The battery of a floor robot lies in an open trough. It must stay there when the parcel is dropped, and its temperature must be sensed. Datum: floor under the trough's middle; y along the cell, mm.

- Cell: Ø18.4 × 65, 36 g, axis at z 16.2, top at z 25.4, its middle at y 3.
- Trough: 18.8 wide inside, its walls 1.5 thick and up to z 18.7.
- Two screw bosses in the base, Ø4.8, faces at x ±15.8 and z 17.7, for 2.3 × 7 screws.
- Thermistor: a bead Ø2.4 × 5 that has to touch the top of the cell, with its leads upward.
- Shock: 80 g in a carton drop, so 28 N upward from the cell.
- The cell may vary a little in diameter and mustn't be squeezed.
- A repairer should be able to change the cell.
- 200,000 robots a year, one each.

Screws hold against the shock and still let a repairer in, so this is a screwed bridge over the cell, moulded in ABS.

The bosses end at z 17.7, well below the top of the cell. Hollow legs 8.2 mm thick reach down to them, and the screws sit at the bottom of each leg, so the standard 7 mm length is enough. Rings under the legs drop over the bosses.

The plate is 22 mm wide and 1.5 thick, with its underside at z 25.8. That leaves 0.4 mm over the cell, which is held but not squeezed. Four saddles follow its round sides. In a drop, 28 N in the middle of the 31.6 mm span gives 221 N mm. Across the plate, less the bead's hole, that is 30 MPa: under the strength of ABS, but close enough to want a drop test.

A small chimney in the middle guides the thermistor down onto the cell. It doesn't hold it there: the bead has 0.1 mm of play in the bore and can ride up. So once the strap is screwed down, the bead is pressed onto the cell and fixed to the chimney's top with a drop of soft neutral-cure silicone, which gives when the cell jumps its 0.4 mm. The bead is held down until the silicone has set. After a change of cell this is done afresh.

CAD program (CadQuery, mm):

```python
"""Cell strap."""

import math
import cadquery as cq

THIN = 1.5  # inner pieces
DRAFT = 1
DEEP_DRAFT = 0.6  # legs and their wells
CLEAR_D = 2.6
BOSS_D, EAR_D, EAR_RING = 4.8, 7.6, 1.2  # a ring under each ear drops over its boss
LEG_D, LEG_WELL_D = 8.2, 5.6
CELL_Z = 16.2
CELL_D = 18.4
TROUGH_W = 18.8
STRAP_W, STRAP_EAR_X, STRAP_FOOT_Z = 22, 15.8, 17.7
BAY_Z = CELL_Z + (TROUGH_W - CELL_D) / 2  # axis of the bay; the 18650 cell lies on its floor
STRAP_Z = BAY_Z + TROUGH_W / 2
BEAD_D, BEAD_L, BEAD_Z = 2.4, 5, CELL_Z + CELL_D / 2


def lean(height, draft):
    return height * math.tan(math.radians(draft))


STRAP_LEGS = [(STRAP_EAR_X, 0), (-STRAP_EAR_X, 0)]


def turned(points):
    """A solid turned about the z axis from (radius, z) points."""
    return cq.Workplane("XZ").polyline(points).close().revolve(360, (0, 0, 0), (0, 1, 0))


base = cq.Workplane("XY", origin=(0, 0, STRAP_Z))
strap = base.rect(TROUGH_W + 3, STRAP_W).extrude(THIN).edges("|Z").fillet(2)
strap = strap.union(base.slot2D(2 * STRAP_EAR_X + LEG_D + 0.4, LEG_D + 0.4).extrude(THIN))

# saddles
bay = cq.Workplane("XZ", origin=(0, 0, BAY_Z)).circle(TROUGH_W / 2).extrude(STRAP_W, both=True)
saddles = base.rarray(11.5, 16, 2, 2).rect(4.5, 1.2).extrude(-2.8).cut(bay)
strap = strap.union(saddles)

# hollow legs; the screw sits on the floor of each
leg_h = STRAP_Z - STRAP_FOOT_Z
ring_z = STRAP_FOOT_Z - EAR_RING
ring_r = (EAR_D - 0.2) / 2
boss_r = (BOSS_D + 0.4) / 2
leg = turned([
    (0, STRAP_Z),
    (LEG_D / 2, STRAP_Z),
    (LEG_D / 2 - lean(leg_h, DEEP_DRAFT), STRAP_FOOT_Z),
    (ring_r, STRAP_FOOT_Z),
    (ring_r, ring_z),
    (0, ring_z),
])
well = turned([
    (0, STRAP_Z + THIN),
    (LEG_WELL_D / 2, STRAP_Z + THIN),
    (LEG_WELL_D / 2 - lean(leg_h, DEEP_DRAFT), STRAP_FOOT_Z + THIN),
    (CLEAR_D / 2, STRAP_FOOT_Z + THIN),
    (CLEAR_D / 2, STRAP_FOOT_Z),
    (boss_r - lean(EAR_RING, 5), STRAP_FOOT_Z),
    (boss_r, ring_z),
    (0, ring_z),
])
for x, y in STRAP_LEGS:
    strap = strap.union(leg.translate((x, y, 0))).cut(well.translate((x, y, 0)))

# guides the thermistor onto the cell; soft silicone on its top holds it there
guide_z = BEAD_Z + BEAD_L - 1
guide = (
    cq.Workplane("XY", origin=(0, 0, STRAP_Z + THIN))
    .circle((BEAD_D + 2.6) / 2)
    .extrude(guide_z - STRAP_Z - THIN, taper=DRAFT)
)
lead_in = 0.3
bore_r = (BEAD_D + 0.1) / 2
bore = turned([
    (0, STRAP_Z),
    (bore_r, STRAP_Z),
    (bore_r, guide_z - lead_in),
    (bore_r + lead_in, guide_z),
    (0, guide_z),
])
strap = strap.union(guide).cut(bore)

result = strap
```
